Under the work table of a dispensing robot, one part joins four guide blocks to two table supports outside a dust cover. Take the point midway between the rails as datum, x along the travel. Block centres lie at x ±24, y ±41 mm, each with four M3 threads at 20 × 25 mm. The supports are 12 mm wide, at y ±67, with M4 screws at x −30 and 22. The way out is a slit from 1.5 mm below the blocks' tops to 9.5 mm above them. A belt clamp hangs from M3 screws at x ±10, y −0.5, and a sensor vane from M3 screws at x 34.5 and 41.5, y 11. Buffers 330 mm apart end a 240 mm travel and may squeeze 3.6 mm. At the −x end an 8.5 mm screw head, at y −7.4, stands 1.9 mm beyond the part before the squeeze. The table brings 10 kg at 500 mm/s; 300 a year.

Travel and buffers fix the length: 330 − 240 = 90 mm. The supports fix the width, 146 mm over their outer faces.

The slit is 11 mm high. An 8 mm plate leaves 1.5 mm above and below. The M3 screws into the blocks and belt clamp are sunk 3.5 mm, which hides their 3 mm heads.

Strength is no issue. If one side took the whole 98 N, 10 mm outside the block, the plate would see about 98 × 10 × 6 / (90 × 8²) = 1 MPa.

A squeezed buffer would let the plate hit the screw head, since 3.6 mm is more than 1.9 mm. A round notch of 10 mm radius, 16 mm wide at the edge and 4 mm deep, leaves 2.3 mm.

The supports and the vane screw into threads through the full 8 mm. The plate is milled from 6061-T6 in two set-ups and anodised.

CAD program (CadQuery, mm):

```python
"""Saddle. The point midway between the rails lies at y = 5 here, and the plate's underside at z = 28."""

import math
import cadquery as cq

CLEARANCE = {3: 3.4, 4: 4.5, 5: 5.5, 6: 6.6}
COUNTERBORE = {3: 6, 4: 8, 5: 9.5, 6: 11}
SEAT = 12
RAIL_V = -36
GUIDE_H = 16
BLOCK_L = 42
BLOCK_HOLES = (20, 25)
BLOCK_U = 24
CARRIAGE_L, CARRIAGE_T, CARRIAGE_SINK = 2 * BLOCK_U + BLOCK_L, 8, 3.5
CARRIAGE_W = SEAT + GUIDE_H
BELT_LAND = 0.127
TOOTH_H = 0.37
IDLER_D = 21
IDLER_NOTCH_D, IDLER_NOTCH_DEPTH = 20, 4
CLAMP_SCREWS = [(-10, -5), (10, -5)]
SENSOR_U = 38
VANE_HOLES = [(-3.5, -6.5), (3.5, -6.5)]
Y_MOTOR_X = 5
Y_RAIL_X = Y_MOTOR_X - RAIL_V
CHEEK_X = 67
CHEEK_T = 12
CHEEK_SCREWS = (-30, 22)

teeth, pitch = 20, 3
sensor_v = 22.5
rails = (RAIL_V, Y_MOTOR_X + Y_RAIL_X)
pulley_r = teeth * pitch / math.tau
idler_r = IDLER_D / 2 + (BELT_LAND + TOOTH_H) * pitch
idler_v = pulley_r - idler_r


def grid(pitch, count=(2, 2), centre=(0, 0)):
    return [(centre[0] + (i - (count[0] - 1) / 2) * pitch[0], centre[1] + (j - (count[1] - 1) / 2) * pitch[1]) for i in range(count[0]) for j in range(count[1])]


def shifted(spots, by):
    return [(x + by[0], y + by[1]) for x, y in spots]


blocks = [p for v in rails for u in (-BLOCK_U, BLOCK_U) for p in grid(BLOCK_HOLES, centre=(u, v))]
belt_clamp = shifted(CLAMP_SCREWS, (0, pulley_r))
vane = shifted(VANE_HOLES, (SENSOR_U, sensor_v))
cheeks = [(u, Y_MOTOR_X + v) for u in CHEEK_SCREWS for v in (-CHEEK_X, CHEEK_X)]

saddle = (
    cq.Workplane("XY", origin=(0, Y_MOTOR_X, CARRIAGE_W))
    .box(CARRIAGE_L, 2 * CHEEK_X + CHEEK_T, CARRIAGE_T, centered=(True, True, False))
    .edges("|Z")
    .fillet(2)
)

# Clears the idler's screw when the buffer is squeezed.
saddle = (
    saddle.faces(">Z")
    .workplane(origin=(0, 0, 0))
    .moveTo(IDLER_NOTCH_DEPTH - (CARRIAGE_L + IDLER_NOTCH_D) / 2, idler_v)
    .circle(IDLER_NOTCH_D / 2)
    .cutThruAll()
)

saddle = (
    saddle.faces(">Z")
    .workplane(origin=(0, 0, 0))
    .pushPoints(blocks + belt_clamp)
    .cboreHole(CLEARANCE[3], COUNTERBORE[3], CARRIAGE_SINK)
    .faces(">Z")
    .workplane(origin=(0, 0, 0))
    .pushPoints(vane)
    .hole(3)
    .faces(">Z")
    .workplane(origin=(0, 0, 0))
    .pushPoints(cheeks)
    .hole(4)
)

result = saddle
```
